Four legs of a toy quadcopter end in flat plastic faces, at least 8.5 mm across. This piece goes under each one, so that the craft doesn't slide or scratch the table when it lands.
- Fits a round recess in the leg's end, 6.2 mm across and 0.4 mm deep.
- Keeps the plastic at least 0.4 mm off the table.
- Carries a quarter of 40 g at rest, and hard landings.
- Stays on without a screw, and is fitted by hand in a second or two.
- 400,000 a year, as cheaply as possible.

Grip and a soft landing ask for rubber, and a load of 0.1 N asks for nothing more than a plain disc. I cut it with a steel-rule die from self-adhesive sheet: no mould, no separate glue, and it is peeled and pressed on.

The disc is 6 mm across, so it drops into the 6.2 mm recess with 0.1 mm all round, and the recess's rim takes the sideways push that would otherwise peel it. Sheet of 1 mm leaves 0.6 mm standing out below the leg, which is more than the 0.4 mm asked for and leaves something to squash on landing. Being round, it needs no turning into place.

CAD program (build123d, mm):

```python
"""Foot."""

from build123d import *

FOOT_D, FOOT_T = 6, 1
ON_FLOOR = (Align.CENTER, Align.CENTER, Align.MIN)

with BuildPart() as foot:
    Cylinder(FOOT_D / 2, FOOT_T, align=ON_FLOOR)

result = foot.part
```
